Two of these set the timer of a pancake press, one for up and one for down, so we need 120,000 a year of a single part. Datum: the key's own centre, with z 0 on the flange's face toward the guide and z outward, in mm.

Both keys share one oval guide, 11 wide with round ends, their centres 15 apart. The guide ends at z 0.4 and must keep the key from falling out. The panel's film lies from z 3 to 3.5, and the oval's rim stands to z 3.9.

Behind the key, the plunger of a tactile switch, 3.5 across, rests at z -1 and travels 0.3. The switch returns the key.

The user must feel which key is which, and the key mustn't turn. Fingers will be greasy.

A round key in a shared oval would spin. So its shoulder is a half of that oval: round at one end, straight toward the other key, and 7.4 mm from centre to edge. Two keys, one turned by half a turn, fill the guide with 0.2 mm between them, and the same arrow points up on one and down on the other.

The shoulder is 10.5 mm wide, which leaves 0.25 mm at each side. Behind it a 1 mm flange, 12.3 mm wide, is too large for the guide and traps the key.

The 10 mm cap rises to z 4.4, 0.5 mm above the rim, and the raised arrow adds another 0.5 mm to feel.

It is injection-moulded in polycarbonate. The cap is hollow with 1.4 mm walls to avoid sink marks, and a 2 mm post in its middle presses the plunger. A round hollow alone leaves the shoulder solid toward its straight edge, at least 3.7 mm thick and 4 mm deep with the flange, which sinks on the face that shows beside the cap. So the hollow is carried on into that half, round the post, 7.7 mm wide, to 6 mm from the centre and up to z 1.6, which leaves 1.4 mm of shoulder at its sides, its straight edge and its top. The gate is on the hidden flange.

The part in CadQuery (millimetres):

```python
"""Key. A round key on a shoulder that fills half of the oval, and so can't turn."""

import math
import cadquery as cq

FILM = 0.5
TRIM = 1
KEY_Y = 7.5
KEY_D = 10
KEY_H = 0.9
OVAL_W = 13
KEY_SEAT = -3.5
CONTROL_DEPTH = 9.5
SWITCH_H = 3.5
PLUNGER_H = 1.5


def tan(degrees):
    return math.tan(math.radians(degrees))


def post(d, z0, z1, draft=1):
    """A round boss or core pin, d across at z1, that thickens toward its root at z0."""
    root = d / 2 + abs(z1 - z0) * tan(draft)
    return cq.Workplane(
        obj=cq.Solid.makeCone(root, d / 2, abs(z1 - z0), cq.Vector(0, 0, z0), cq.Vector(0, 0, z1 - z0))
    )


def shoulder(size, height):
    r, y = size / 2, KEY_Y - 0.1
    return (
        cq.Workplane("XY")
        .moveTo(-r, 0)
        .threePointArc((0, r), (r, 0))
        .lineTo(r, -y)
        .lineTo(-r, -y)
        .close()
        .extrude(height)
    )


top, flange, width = KEY_H - KEY_SEAT, KEY_SEAT + CONTROL_DEPTH - SWITCH_H - PLUNGER_H, OVAL_W - 2 * TRIM - 0.5

# arrow
arrow = (
    cq.Workplane("XY", origin=(0, 0, top))
    .transformed(rotate=(0, 0, 90))
    .polygon(3, 6)
    .extrude(0.5)
)

# core of the shoulder's straight half, which leaves walls of 1.4 like the cap's
core = (
    cq.Workplane("XY", origin=(0, -(KEY_Y - 0.1 - 1.4) / 2, -flange))
    .rect(width - 2.8, KEY_Y - 0.1 - 1.4)
    .extrude(flange - KEY_SEAT - FILM - 1.4, taper=1)
)

result = (
    shoulder(width, -KEY_SEAT - FILM)
    .union(shoulder(width + 1.8, -flange))
    .union(post(KEY_D, 0, top, 0.6))
    .faces(">Z")
    .edges()
    .fillet(0.6)
    .cut(post(KEY_D - 2.8, -flange, top - 1.4))
    .cut(core)
    .union(post(2, top - 1.4, -flange))
    .union(arrow)
)
```
